The front of a vehicle's camera housing, a tube 114.3 mm in diameter with a 2 mm rubber strip round it, needs a support on the lower deck; 20 are needed a year. From the deck's top face on the centre line, the tube axis lies 64 mm up, an upper clamp half meets this piece 57 mm up, and two M6 screws rise through the deck 65 mm either side into that half; the deck has a groove 12.6 mm wide, 3 mm deep and 166 mm long to locate the foot. The strip must be squeezed 0.4 mm, cables pass from 95 mm outward, and the load is half of a 3.2 kg housing, 16 N at rest, in sea water.

The load is small; the piece must mainly place the tube and let the long screws clamp it. A single plate on edge does both.

It is 12 mm thick, an easy fit in the groove, and 156 mm wide, so it stays inside the groove's length and clear of the cables. Its foot goes 3 mm into the deck, which locates it fore and aft. The groove is 10 mm longer than the foot, so sideways the screws locate it, to within 0.6 mm: 0.3 mm of play in the deck's 6.6 mm holes and 0.3 mm in its own.

The seat is 114.3 + 2 × (2 − 0.4) = 117.5 mm in diameter, which gives the 0.4 mm squeeze. It leaves 8.25 mm of material under the tube. The 6.6 mm screw holes run the full 60 mm height, with about 3.4 mm between hole and seat at the top.

HDPE doesn't corrode and just floats. The profile is routed from sheet, and the two deep holes are drilled in a jig to keep them parallel.

CAD program (CadQuery, mm):

```python
"""Lower nose saddle. y points up, and the deck's top face lies at y = 48; the plate's thickness runs along z."""

import cadquery as cq

HEIGHT = 240
PLATE, GAP = 12, 180  # sheet, room between the decks
GROOVE = 3
CEILING = HEIGHT - PLATE
FLOOR = CEILING - GAP
SPLIT_Z = 105
TIE_Y = 65
LINER, LINER_SQUEEZE = 2, 0.4  # rubber round each tube, squeezed when the halves of a saddle meet
NOSE_HALF = 78
CLEAR = {2: 2.4, 2.5: 2.9, 3: 3.4, 4: 4.5, 5: 5.5, 6: 6.6, 8: 9}
LARGE = dict(od=114.3, id=101.6, seal=104, bore=84, length=300, bolt_r=54, bolts=6, face_r=46, tray_r=45.5, lock=7.2)
CAMERA_Z = 112
SIDES = (1, -1)

FOOT_Z = FLOOR - GROOVE
LARGE_SEAT = LARGE["od"] + 2 * (LINER - LINER_SQUEEZE)


def lower_nose_saddle():
    seat = cq.Workplane("XY").center(0, CAMERA_Z).circle(LARGE_SEAT / 2).extrude(PLATE, both=True)
    return (
        cq.Workplane("XY", origin=(0, FOOT_Z, 0))
        .box(2 * NOSE_HALF, SPLIT_Z - FOOT_Z, PLATE, centered=(True, False, True))
        .cut(seat)
        .copyWorkplane(cq.Workplane("XZ", origin=(0, FOOT_Z, 0)))
        .pushPoints([(s * TIE_Y, 0) for s in SIDES])
        .hole(CLEAR[6], SPLIT_Z - FOOT_Z)
    )


result = lower_nose_saddle()
```
